- Job: carry a motor's holding torque, 13 N m, from a friction disc to the shaft, while the disc stays free to slide a few tenths of a millimetre.
- Shaft: seat 25.02 mm across, with a key 8 mm wide whose top stands 15.5 mm from the axis and which is 18 mm long.
- Disc: 2 mm thick. It runs between 3.1 and 5.1 mm behind the hub's front end.
- Around the hub, the other brake parts have holes of at least 44 mm.
- Assembly: the whole brake comes on blind from the rear, together with the rear bearing. When that bearing reaches its seat and starts to press, the disc still has 14.5 mm to travel. By then it must already be engaged.
- The shaft gives 35 mm of length before the bearing.
- 20,000 a year.

The disc must slide and still take torque, so the hub has a spline: twenty straight-sided teeth from radius 18.7 to 21 mm, which pass the 44 mm holes with 1 mm to spare. On a 2 mm disc each tooth takes about 33 N, roughly 7.5 MPa.

The section is the same all along, so it is pressed and sintered with spline and keyway in one go. The bore is then turned to 25 mm, because sintering alone does not hold a press fit.

Assembly sets the length. When the bearing starts to press, the disc's front face is 3.1 + 14.5 = 17.6 mm behind the hub's front end. At 21 mm long, the hub already has the disc on its teeth, and the fitter can turn the shaft by hand until they mesh. A 0.6 mm chamfer at that end leads the disc on.

The keyway reaches 15.8 mm from the axis, which clears the key and leaves 2.4 mm of wall at its corners.

The part in build123d (millimetres):

```python
"""Brake hub."""

from build123d import *

KEY_W = 8
HUB_SEAT_D = 25
HUB_L = 21
HUB_LEAD_IN = 0.6
SPLINE_TEETH = 20
SPLINE_RADII = (18.7, 21)
SPLINE_WIDTHS = (3.9, 2.3)


def half_section(points):
    """A closed outline of (radius, z) points, to be revolved about z."""
    with BuildSketch(Plane.XZ) as section:
        with BuildLine():
            Polyline(*points, close=True)
        make_face()
    return section.sketch


def spline_outline(play):
    root, tip = SPLINE_RADII[0] + 2 * play, SPLINE_RADII[1] + 2 * play
    with BuildSketch() as outline:
        Circle(root)
        with PolarLocations(root - 0.3, SPLINE_TEETH):
            foot, crest, height = SPLINE_WIDTHS[0] / 2 + play, SPLINE_WIDTHS[1] / 2 + play / 2, tip - root + 0.3
            Polygon((0, -foot), (height, -crest), (height, crest), (0, foot), align=None)
    return outline.sketch


HUB_KEYWAY_TOP, HUB_KEYWAY_W = HUB_SEAT_D / 2 + 3.3, KEY_W + 0.01  # DIN 6885, JS9


def brake_hub_blank(bore):
    with BuildPart() as hub:
        with BuildSketch():
            add(spline_outline(0))
            Circle(bore / 2, mode=Mode.SUBTRACT)
            Rectangle(HUB_KEYWAY_TOP, HUB_KEYWAY_W, align=(Align.MIN, Align.CENTER), mode=Mode.SUBTRACT)
        extrude(amount=HUB_L)
    return hub.part


HUB_CHAMFER = [(SPLINE_RADII[1] - HUB_LEAD_IN, HUB_L), (SPLINE_RADII[1] + HUB_LEAD_IN, HUB_L - 2 * HUB_LEAD_IN)]  # leads the disc on

with BuildPart() as hub:
    add(brake_hub_blank(HUB_SEAT_D))
    revolve(half_section([*HUB_CHAMFER, (HUB_CHAMFER[1][0], HUB_L)]), Axis.Z, mode=Mode.SUBTRACT)

result = hub.part
```
